A welding torch's shock sensor sits to one side of a robot's tool axis, and this part joins it to a lug on the axis. Positions are (along the axis from the wrist centre, out from the axis). The lug has M6 threads at (182, 43) and (182, 58), whose screws pass through insulating bushes 7.9 mm across, and 4 mm ceramic pins at (182, 35) and (182, 66). The sensor's block has M5 threads at (198.7, 102.4) and (212.7, 101.6), and 4 mm pins at (191.2, 102.8) and (220.2, 101.3). The second pin of each pair is a diamond pin, relieved toward the first. The two neighbours' faces, the lug's with a 2 mm insulating plate on it, lie in one plane, on the same side of the part. A push on the torch twists the part with about 6 N m. A thin lead must be tied near (220, 49). The torch has to return to the same place after a change. 400 a year.

Since both joints lie in one plane, a plain plate connects them. I cut it from 8 mm 6061-T6 by laser and anodise it black. The narrowest part between the two joints, about 35 mm between the inner corners at (190, 40) and (186, 75), sees 6 N m / (35 × 8² / 6) = 16 MPa if all of it bends the plate there, so strength isn't the question and the thickness is there for stiffness.

A laser edge is too rough to locate on, so the screw and pin holes are drilled and reamed in one set-up on the mill. That keeps the two pin pairs true to each other. The pin holes are 4.02 mm once anodised, a sliding fit, and the plate goes back to the same place after a change. A coat of 10 µm takes 0.01 mm off the bore, so they are reamed to 4.03 mm.

The lug's holes are 8 mm, to take the insulating bushes, and the block's are 5.5 mm for M5. A further 5.5 mm hole takes the tie for the lead. The outline takes in both hole groups and the tie hole, with 3 mm corners.

CAD program (CadQuery, mm):

```python
"""Bracket plate."""

import cadquery as cq

SLIP = 0.02  # play of reamed holes that slide on a bought pin or shaft
M5_CLEAR = 5.5
LUG_SCREWS = [(182, 43), (182, 58)]
LUG_DOWELS = [(182, 35), (182, 66)]
PIN_D = 4
INSULATOR_BUSH = 8
TORCH_AT, TORCH_OFF, TORCH_TILT = 235, 116, 3
BRACKET_T = 8
BRACKET_OUTLINE = [(175, 29), (190, 29), (190, 40), (239, 41), (252, 58), (234, 70), (232, 107), (186, 109), (186, 75), (175, 70)]
BRACKET_SLOT = 220, 49  # tie hole for the lead
BLOCK_SCREWS, BLOCK_DOWELS = ([(15.5, z) for z in pair] for pair in ((-35.5, -21.5), (-43, -14)))
TORCH_ON_WRIST = cq.Location((TORCH_AT, 0, TORCH_OFF), (0, 1, 0), 90 + TORCH_TILT)


def block_holes(points):
    """The bracket's screws or dowels in the sensor's block, along the tool axis and out from it."""
    block = [(TORCH_ON_WRIST * cq.Location((x, 0, z))).toTuple()[0] for x, z in points]
    return [(x, z) for x, _, z in block]


plate = (
    cq.Workplane("XY")
    .polyline(BRACKET_OUTLINE)
    .close()
    .extrude(BRACKET_T)
    .edges("|Z")
    .fillet(3)
    .pushPoints(LUG_SCREWS)
    .circle(INSULATOR_BUSH / 2)
    .cutThruAll()
    .pushPoints([*block_holes(BLOCK_SCREWS), BRACKET_SLOT])
    .circle(M5_CLEAR / 2)
    .cutThruAll()
    .pushPoints([*block_holes(BLOCK_DOWELS), *LUG_DOWELS])
    .circle((PIN_D + SLIP) / 2)
    .cutThruAll()
)

result = plate
```
